- Ends the cable sleeve at a palletizing robot's wrist, and offers the gripper its air and signal connections.
- Datum: midway between two M8 threads, 32 mm apart on a level line, in an upright pad 60 wide and 36 high on the wrist's side. Outward and up are positive.
- Sleeve: comes through 94 mm below the datum, heading outward, in a rubber grommet made for a 60 mm hole.
- Connections: three bulkhead fittings M20 × 1.5, entered from above, with nuts 30 mm across flats below. Their lines rise from the sleeve, on the outer side.
- Allow a 200 N pull on any fitting from a snagged hose.
- The wrist moves constantly; solvent vapour is present.
- 60 a year.

The sleeve needs an upright plate to pass through and the fittings need a level one, so an angle with a single bend serves both. It is laser-cut from 6 mm S235, folded with a 6 mm inside radius and painted.

The upright leg is 172 mm high and 76 wide. The 60 mm hole leaves 8 mm of steel at each side and 10 below. Two 9 mm holes take the M8 screws.

The shelf's top lies 38 mm above the screws and reaches 169 mm out from the pad. Its three 20.5 mm holes stand 42, 102 and 144 mm out. The smallest spacing, 42 mm, leaves room round the 30 mm nuts for a ring spanner.

A 200 N pull at the outermost fitting gives 200 × 144 = 29 N m. At the row of screw holes 58 mm of width remains, so the stress is 29,000 / (58 × 6² / 6) = 83 MPa, about a third of the steel's yield.

Paint all over would part the bracket from the wrist and from its metal fittings, and a static charge could spark in the solvent vapour. So a seat 36 mm across stays free of paint under each fitting's nut, which measures 34.6 mm over its corners; the steel still bare round the nut is painted once the nut is tight. Toothed M8 washers, which bite through the paint, lie under the heads of both screws, which go in without threadlocker. The 200 N pull, levered over half the pad's height, loads each screw with only 29,000 / 18 / 2 = 800 N, against a preload of over 10 kN.

The model, in build123d:

```python
"""Wrist bracket. Outward is -X, up is +Y, and Z runs across the width; the brief's datum lies at (-166, -12, 38).

It is painted, but for a seat 36 across round each fitting's hole on the shelf's underside, which earths the fitting.
"""

import math
from collections import namedtuple
from build123d import *

POINT = 0.3  # height of a 118 degree drill point, in diameters
LEAD = 1  # lead-in chamfer
BORE_STOCK = 0.8  # a hole is drilled so much smaller for the boring head
PITCH = {4: 0.7, 5: 0.8, 6: 1, 8: 1.25, 10: 1.5, 12: 1.75, 16: 2, 20: 2.5}
CLEAR = {4: 4.5, 5: 5.5, 6: 6.6, 8: 9, 10: 11, 12: 13.5, 16: 17.5, 20: 22}
BRACKET_X = -166
BRACKET_Z = (-146, 26)
BRACKET_FITTINGS, BRACKET_HOLE, BRACKET_THICK = (-208, -268, -310), (-106, 60), 6  # the gripper's air, inputs and outputs
JACKET = 4
BEND_R = 5
Case = namedtuple("Case", "corners long spots window", defaults=[None])
OCTAGON = Case([(166, -110), (166, 110), (110, 166), (-110, 166), (-166, 110), (-166, -110), (-110, -166), (110, -166)], 280,
               [(u * a, v * b) for u, v in ((155, 100), (100, 155)) for a in (1, -1) for b in (1, -1)] + [(155, 0), (-155, 0), (0, 155), (0, -155)])
WRIST_BOX = Case([(98, -152), (98, 52), (52, 98), (-52, 98), (-90, 60), (-90, -152)], 130,  # its back stands 25 from the plumb forearm
                 [(u, v) for u in (87, -80) for v in (-141, -55, 30)] + [(30, 87), (-30, 87), (0, -141)],
                 [(80, -134), (80, 61), (61, 80), (-61, 80), (-73, 68), (-73, -134)])
BASE_BOX = Case([(140, -95), (140, 95), (-140, 95), (-140, -95)], 325,
                [(u * a, v * b) for u, v in ((129, 84), (43, 84)) for a in (1, -1) for b in (1, -1)] + [(129, 0), (-129, 0)])
FITTING = 20  # M20 x 1.5
Gland = namedtuple("Gland", "thread long flats high bore nut")  # split, and in holes that the harness's plugs pass
GLAND, POWER_GLAND = Gland(25, 10, 30, 28, 11, 5), Gland(50, 12, 55, 34, 14, 6)
HOUSING_PORTS_AT = [(-40, 45), (22, 45), (80, 45)]  # power, encoder, air in: across, and along the jacket
HOOD_PORTS_AT = [(-80, 235), (-80, 77)]  # air out, in the far corner so that the purge sweeps brake and encoder; earth terminal
WRIST_GLANDS, WRIST_TERMINAL = [(0, 40), (0, 112)], (-55, 25)
WRIST_AIR, WRIST_AIR_Z = (35, -90), 112  # x of the front and the rear elbow
BOARD_HOLES = (70, 70)
BOARD_AT = 250
SLEEVE_D, THIN_SLEEVE_D = 52, 40  # as the saddles squeeze the padded sleeves; elsewhere they are 4 thicker
STRAP, STRAP_WIDE, STRAP_FOOT = 3, 50, 12
BRACKET_WIDE, BRACKET_END, BRACKET_SCREWS = 76, -335, (-12, 16)


def corners(points, radius=0):
    """The circles that round a polygon; a point's third number is its own radius."""
    circles = []
    for before, here, after in zip(points[-1:] + points[:-1], points, points[1:] + points[:1]):
        corner = Vector(here[:2])
        a, b = (corner - Vector(before[:2])).normalized(), (Vector(after[:2]) - corner).normalized()
        r = math.copysign(here[2] if len(here) > 2 else radius, a.cross(b).Z)
        centre = corner + Vector(-a.Y - b.Y, a.X + b.X) * (r / (1 + a.dot(b)))
        circles.append((centre.X, centre.Y, r))
    return circles


def belt(circles, inset=0):
    """The outline that runs anticlockwise round circles (u, v, r); a negative r is a hollow."""
    circles = [(u, v, r - inset) for u, v, r in circles]
    if len(circles) == 1:
        return Wire.make_circle(circles[0][2], Plane(circles[0][:2]))
    pairs = list(zip(circles, circles[1:] + circles[:1]))
    ways = [math.atan2(b[1] - a[1], b[0] - a[0]) - math.asin((b[2] - a[2]) / math.dist(a[:2], b[:2])) for a, b in pairs]

    def touch(circle, way):
        return Vector(circle[0] + circle[2] * math.sin(way), circle[1] - circle[2] * math.cos(way))

    edges = []
    for (a, b), way_in, way in zip(pairs, ways[-1:] + ways[:-1], ways):
        if a[2]:
            sweep = (way - way_in) % math.tau - math.tau * (a[2] < 0)
            edges.append(Edge.make_three_point_arc(touch(a, way_in), touch(a, way_in + sweep / 2), touch(a, way)))
        edges.append(Edge.make_line(touch(a, way), touch(b, way)))
    return Wire(edges)


def prism(circles, plane, start, end, mode=Mode.ADD, inset=0):
    """An outline drawn out between two levels along a plane's normal."""
    extrude(plane.offset(start) * Face(belt(circles, inset)), end - start, dir=plane.z_dir, mode=mode)


Holes = namedtuple("Holes", "places kind d depth pitch", defaults=[None])


def pitch_of(holes):
    return holes.pitch or PITCH[holes.d]


def drill(*sets):
    """Cuts sets of holes."""
    tools = []
    for holes in sets:
        r, depth = holes.d / 2, holes.depth
        profile = [(0, LEAD), (r, LEAD), (r, -depth), (0, -depth - POINT * holes.d * (holes.kind != "spot"))]
        if holes.kind == "tap":
            core, foot = r - pitch_of(holes) / 2, depth + 3 * pitch_of(holes)
            profile[3:] = [(core, -depth), (core, -foot), (0, -foot - 2 * POINT * core)]
        if holes.kind == "bore":
            profile[3:] = [(r - BORE_STOCK / 2, -depth), (0, -depth - POINT * (holes.d - BORE_STOCK))]
        if holes.kind in ("ream", "bore"):
            profile[1:2] = [(r + LEAD, LEAD), (r + LEAD, 0), (r, -LEAD)]
        tool = Solid.revolve(Face(Wire.make_polygon([(u, 0, v) for u, v in profile])), 360, Axis.Z)
        tools += [place * tool for place in holes.places]
    add(tools, mode=Mode.SUBTRACT)


Strip = namedtuple("Strip", "line thick radius wide holes")


def legs(strip):
    """Start, direction and length of each leg of a strip."""
    return [(Vector(a), (Vector(b) - Vector(a)).normalized(), math.dist(a, b)) for a, b in zip(strip.line, strip.line[1:])]


def on_strip(strip, leg, along, z):
    """A place on a strip's underside that looks out of it."""
    start, way, _ = legs(strip)[leg]
    return Plane(start + way * along + Vector(0, 0, z), x_dir=(0, 0, 1), z_dir=(way.Y, -way.X, 0)).location


def jacket(case, line, holes=()):
    return Strip(line, JACKET, BEND_R, case.long, holes)


def between(a, b, share=0.5):
    return tuple(u + (v - u) * share for u, v in zip(a, b))


BOARD_SPOTS = [(a * BOARD_HOLES[0] / 2, b * BOARD_HOLES[1] / 2) for a in (1, -1) for b in (1, -1)]
FITTING_HOLE, GLAND_HOLE, POWER_GLAND_HOLE = (thread + 0.5 for thread in (FITTING, GLAND.thread, POWER_GLAND.thread))


def saddle(sleeve):
    inner, high, foot = sleeve / 2 + 1, sleeve, sleeve / 2 + STRAP + 19 + STRAP_FOOT
    return Strip([(-foot, 0), (-inner, 0), (-inner, high), (inner, high), (inner, 0), (foot, 0)], STRAP, STRAP, STRAP_WIDE,
                 [(0, STRAP_FOOT, STRAP_WIDE / 2, CLEAR[8]), (4, foot - inner - STRAP_FOOT, STRAP_WIDE / 2, CLEAR[8])])


OCT, BOX4, BOX0 = OCTAGON.corners, WRIST_BOX.corners, BASE_BOX.corners
OCT_SEAMS = between(OCT[7], OCT[0]), between(OCT[5], OCT[6])
BOX4_SEAMS = [(u, v + 32) for u, v in (BOX4[0], BOX4[5])]
STRIPS = {
    "Housing hood": jacket(OCTAGON, [OCT_SEAMS[0], *OCT[:6], OCT_SEAMS[1]], [(3, OCT[2][0] - u, z, d) for (u, z), d in zip(HOOD_PORTS_AT, (FITTING_HOLE, CLEAR[8]))]),
    "Housing gland wall": jacket(OCTAGON, [OCT_SEAMS[1], *OCT[6:], OCT_SEAMS[0]],
                                 [(1, OCT[7][0] + u, z, d) for (u, z), d in zip(HOUSING_PORTS_AT, (POWER_GLAND_HOLE, GLAND_HOLE, FITTING_HOLE))]),
    "Wrist box hood": jacket(WRIST_BOX, [BOX4_SEAMS[0], *BOX4[1:5], BOX4_SEAMS[1]],
                             [(0, WRIST_AIR[0] - 10 - BOX4_SEAMS[0][1], WRIST_AIR_Z, FITTING_HOLE), (4, BOX4[4][1] - WRIST_AIR[1], WRIST_AIR_Z, FITTING_HOLE)]),
    "Wrist box gland wall": jacket(WRIST_BOX, [BOX4_SEAMS[1], BOX4[5], BOX4[0], BOX4_SEAMS[0]],
                                   [(1, u - BOX4[5][0], z, d) for (u, z), d in zip([*WRIST_GLANDS, WRIST_TERMINAL], (GLAND_HOLE, GLAND_HOLE, CLEAR[8]))]),
    "Base box half": jacket(BASE_BOX, [between(BOX0[3], BOX0[0]), BOX0[0], BOX0[1], between(BOX0[1], BOX0[2])], [(1, BOX0[1][1] + v, BOARD_AT + u, CLEAR[4]) for u, v in BOARD_SPOTS]),
    "Arm saddle": saddle(SLEEVE_D), "Forearm saddle": saddle(THIN_SLEEVE_D),
    "Wrist bracket": Strip([(BRACKET_X, BRACKET_Z[0]), (BRACKET_X, BRACKET_Z[1]), (BRACKET_END, BRACKET_Z[1])], BRACKET_THICK, BRACKET_THICK, BRACKET_WIDE,
                           [(0, BRACKET_HOLE[0] - BRACKET_Z[0], BRACKET_WIDE / 2, BRACKET_HOLE[1]),
                            *((0, BRACKET_SCREWS[0] - BRACKET_Z[0], BRACKET_WIDE / 2 + way * BRACKET_SCREWS[1], CLEAR[8]) for way in (1, -1)),
                            *((1, BRACKET_X - x, BRACKET_WIDE / 2, FITTING_HOLE) for x in BRACKET_FITTINGS)]),
}
strip = STRIPS["Wrist bracket"]

ways = [way for _, way, _ in legs(strip)]
under, over = [], []
for point, a, b in zip(strip.line, ways[:1] + ways, ways + ways[-1:]):
    turn = a.cross(b).Z
    radii = (0, 0) if abs(turn) < 1e-9 else (strip.radius + strip.thick, strip.radius)[::1 if turn > 0 else -1]
    top = Vector(point) + Vector(-a.Y - b.Y, a.X + b.X) * (strip.thick / (1 + a.dot(b)))
    under.append((*point, radii[0]))
    over.append((top.X, top.Y, radii[1]))
with BuildPart() as piece:
    prism(corners(under + over[::-1]), Plane.XY, 0, strip.wide)
    if strip.holes:
        drill(*(Holes([on_strip(strip, *hole[:3])], "spot", hole[3], strip.thick + 0.5) for hole in strip.holes))

result = piece.part
```
